Two horizontal guide rails run along the front of a router's welded steel beam, and each needs a true seat, made up of three equal parts at 900 mm pitch. The rail is 20 mm wide, and its foot stands 9.2 mm in front of the beam's face. Its M5 screws come at 60 mm pitch, one of them at the middle of each part, and reach 7 mm behind the foot. The rail carries the cutting head: about 1.5 kN toward or away from the beam, and part of 775 N of weight downward. Welding distorts the beam, and the mill covers 1,600 mm at one station. With 40 machines a year, 240 are needed.

The beam's tube is neither flat nor straight enough for a rail, so the seat is welded on with stock and milled afterwards. I choose bright S235 flat, 25.4 x 11.1 mm, sawn 896 mm long; that leaves 4 mm between neighbours and puts each bar within one station of the mill.

After stress relief 1.9 mm comes off, down to 9.2 mm, over all but the lowest 2.7 mm of the width. The strip that remains is a ledge under the rail. It lines the rail up while the screws are tightened, and then carries the head's weight, so the screws needn't hold it by friction alone.

Fifteen M5 threads go through the full 9.2 mm, which gives the screws their 7 mm of grip with room to spare.

CAD program (CadQuery, mm):

```python
"""X rail seat. Its origin lies on the beam's face, at the middle of the part's length and width; +y is up, +z points away from the beam."""

import cadquery as cq

RAIL_WIDTH = 20
RAIL_PITCH = 60
SEAT_STOCK = 1.9  # milled off once the beam is welded and stress-relieved, all but the ledge under the rail
SEAT_GAP = 4
X_SEAT_PITCH = 900
X_SEAT = (25.4, 9.2)

width, thick = X_SEAT
length = X_SEAT_PITCH - SEAT_GAP
count = int((X_SEAT_PITCH - 30) // RAIL_PITCH) + 1

milled = cq.Workplane("XY", origin=(0, -RAIL_WIDTH / 2, thick)).box(
    length, (RAIL_WIDTH + width) / 2, SEAT_STOCK, centered=(True, False, False)
)

result = (
    cq.Workplane("XY")
    .box(length, width, thick + SEAT_STOCK, centered=(True, True, False))
    .cut(milled)
    .faces("<Z")
    .workplane(origin=(0, 0, 0))
    .rarray(RAIL_PITCH, 1, count, 1)
    .hole(5)
)
```
